- Closes the front of a palletizing robot's welded turret and takes the thrust of a ball screw: up to 19 kN, both ways, in every move.
- Datum: the screw's axis, on the plate's front face.
- Screw bearings: a cartridge with an 84 mm body and a 130 mm flange in front, four M10 on a 110 circle.
- Motor: 130 square, axis 231 to one side and 89 below. It passes through the plate, and slides level, 10 toward the screw and 4 away. Its carrier takes four M8 at 80 x 162.
- Behind: two rail beds, 60 wide, centred 140 either side, their rail seats 20 above the axis; a 10 mm web under each; a deck 265 below. All are mild steel.
- The rail seats are milled after welding, and the cutter must run out forward.
- Two end buffers, 50 across and 40 long, at 72 either side and 10 below. The moving block must meet them 30 behind the plate.
- A carriage passes 75 above the axis.

The thrust bends this plate to and fro, so stiffness sets it: 28 mm of S235 when finished, plasma-cut from 30 to leave 2 for milling the front, and welded to deck, webs and beds. I estimate 0.07 mm of give for 10 kN, to be tested.

Over the screw a hump rises to 66, under the passing carriage. Its foot spreads to 115 either side, so it stands on both beds, which tie it back. Over the beds the edge stops at 15, which is 5 below the rail seats, and the cutter runs out freely.

The motor's opening is 136 high and open at the side, so the motor can slide for belt tension. A 200 x 160 window lies below the screw.

The buffers are 40 long with only 30 of room, so they sit in recesses 54 across and 10 deep, milled before welding. After welding the front is milled square to the rail seats, and the 84 bore is cut in the same setting. The screw therefore runs true to its rails whatever the weld has pulled.

CAD program (CadQuery, mm):

```python
"""Front plate. x runs across the turret and y up, both from the screw's axis; the milled front lies on z = 0, and z runs backward."""

import math
import cadquery as cq


def along(point, length, angle):
    return point[0] + length * math.cos(math.radians(angle)), point[1] + length * math.sin(math.radians(angle))


def ring(d, count, start=0):
    return [along((0, 0), d / 2, start + 360 * k / count) for k in range(count)]


def grid(xs, ys):
    return [(x, y) for x in xs for y in ys]


def pair(half, middle=0):
    return middle - half, middle + half


LEAD_IN = 0.5  # chamfer at bores, spigots and pins
BEAM_H = 160
FOOT_H = 80
PAD_T = 20
FRAME_TOP = FOOT_H + BEAM_H
BASE_T = 30
BASE_Z = FRAME_TOP + PAD_T
PED_H = 510
PED_Z = BASE_Z + BASE_T
PED_TOP = PED_Z + PED_H
SLEW_H = 62
SLEW_STEP = 10
DISC_T = 27
DISC_Z = PED_TOP + SLEW_H + SLEW_STEP
HUB_H = 90
BELT_PITCH = 5
MOTOR_TEETH = 28
BELTS = {"waist": (130, 112), "reach": (135, 44), "lift": (165, 72)}  # teeth of the belt, and of the driven pulley
BELT_SLACK = 10


def pitch_radius(teeth):
    return teeth * BELT_PITCH / (2 * math.pi)


def centres(belt, teeth):
    """The distance at which the belt is taut between the motor's pulley and one of so many teeth."""
    r1, r2, c = pitch_radius(MOTOR_TEETH), pitch_radius(teeth), belt * BELT_PITCH / 4
    for _ in range(20):
        a = math.asin((r2 - r1) / c)
        c = (belt * BELT_PITCH - math.pi * (r1 + r2) - 2 * a * (r2 - r1)) / (2 * math.cos(a))
    return c


MOTOR = 130
MOTOR_PLATE_SCREWS = grid(pair(40), pair(81))
HOUSING = 84
HOUSING_SCREWS = ring(110, 4, 45)
BUFFER_D = 50
DECK_T = 16
FRONT_T = 28
BUFFER_SEAT, BUFFER_SUNK = BUFFER_D + 4, 10  # the front plate's buffers stand in recesses
DECK_Z = DISC_Z + DISC_T + HUB_H
DECK_TOP = DECK_Z + DECK_T
BED_Z = 1290
REACH_RAIL_Y = 140
REACH_Z = BED_Z - 20
REACH_BUFFERS = grid(pair(72), [-10])
REACH_MOTOR = along((0, 0), centres(*BELTS["reach"]), 201)  # across and up from the screw


def moved(spots, by):
    return [(x + by[0], y + by[1]) for x, y in spots]


MOTOR_ROOM = MOTOR / 2 + 1

low, side, wing = DECK_TOP - REACH_Z, 152, REACH_MOTOR[0] - 60
high, foot = BED_Z - 5 - REACH_Z, REACH_RAIL_Y - 25  # under the rails' seats, for their cutter to run out; the hump stands on both beds
room = MOTOR_ROOM + 2  # for the torch's bevel

motor_gap = (
    cq.Workplane("XY")
    .center(REACH_MOTOR[0] + room + BELT_SLACK - 200 / 2, REACH_MOTOR[1])
    .rect(200, 2 * room)
    .extrude(FRONT_T)
    .edges("|Z")
    .fillet(6)
)
window = cq.Workplane("XY").center(0, -155).rect(200, 160).extrude(FRONT_T).edges("|Z").fillet(30)

plate = (
    cq.Workplane("XY")
    .polyline([(-side, low), (side, low), (side, -60), (175, -30), (175, high), (foot, high), (50, 66), (-50, 66), (-foot, high), (wing, high), (wing, REACH_MOTOR[1] - 97), (-side, -215)])
    .close()
    .extrude(FRONT_T)
    .edges("|Z")
    .fillet(5)
    .cut(motor_gap)
    .cut(window)
)
plate = (
    plate.faces(">Z")
    .workplane(origin=(0, 0, 0))
    .pushPoints([(0, 0)])
    .hole(HOUSING)
    .pushPoints(HOUSING_SCREWS)
    .hole(10)
    .pushPoints(moved(MOTOR_PLATE_SCREWS, REACH_MOTOR))
    .hole(8)
    .pushPoints(REACH_BUFFERS)
    .cboreHole(12, BUFFER_SEAT, BUFFER_SUNK)
)
plate = plate.edges(cq.selectors.NearestToPointSelector((0, 0, 0))).chamfer(LEAD_IN)

result = plate
```
